One phase of a 400 V, 50 Hz distribution board needs a conductor for 630 A that loses no more than 16 W. Measured from mid-board, three insulating supports sit at 0 and ±225 mm; each has a pocket 20 mm long for flat bar 30 mm high and 10 mm thick, and end covers stand at ±250 mm. The conductor may slide between the covers, but must always fill the pockets and have room to grow with heat. Terminals clamp on its 30 mm faces anywhere between supports, and adapter hooks grip long edges rounded by 1 mm at most, so burrs are not allowed. A fault loads it with 18 N/mm along the 30 mm direction, after which it must be straight. The air is dry, and 20,000 are needed a year.

The pockets fix a 30 × 10 mm section, so material and length are the main choices. Copper ETP at 65 °C loses 630² × 2.1 × 10⁻⁵ × 490 / 300 = 13.6 W; aluminium would lose about 22 W.

Bending peaks over the middle support: 18 × 225² / 8 / 1,500 = 76 MPa. Annealed copper could stay bent, so I order hard-drawn R300, which yields at 250 MPa.

At 490 mm long, the bar still reaches 5 mm past the far pocket when it has slid against one cover, and its 10 mm of total play takes up heat growth.

It is sawn from drawn flat bar, whose die leaves 0.5 mm radii on the long edges. A 0.3 mm × 45° break round both ends removes the saw burr. I drill no holes, because terminals clamp anywhere and a hole would narrow the current's path. In dry air the copper can stay bare.

The model, in FreeCAD:

```python
"""Busbar. Solid, bare and undrilled: the board's supports and terminals clamp on."""

import FreeCAD as App
import Part
from FreeCAD import Vector

WIDTH = 30
THICKNESS = 10
EDGE_RADIUS = 0.5  # left on the long edges by the drawing die
LENGTH = 490  # for a board two 250 mm fields wide
END_BREAK = 0.3  # x 45 degrees round both sawn ends, so that no burr stands on a contact face

busbar = Part.makeBox(LENGTH, THICKNESS, WIDTH, Vector(-LENGTH / 2, -THICKNESS / 2, -WIDTH / 2))

long_edges = [e for e in busbar.Edges if abs(e.CenterOfMass.x) < 1e-3]
busbar = busbar.makeFillet(EDGE_RADIUS, long_edges)

end_edges = [e for e in busbar.Edges if abs(e.CenterOfMass.x) > LENGTH / 2 - 1e-3]
busbar = busbar.makeChamfer(END_BREAK, end_edges)

result = busbar
Part.show(result)
```
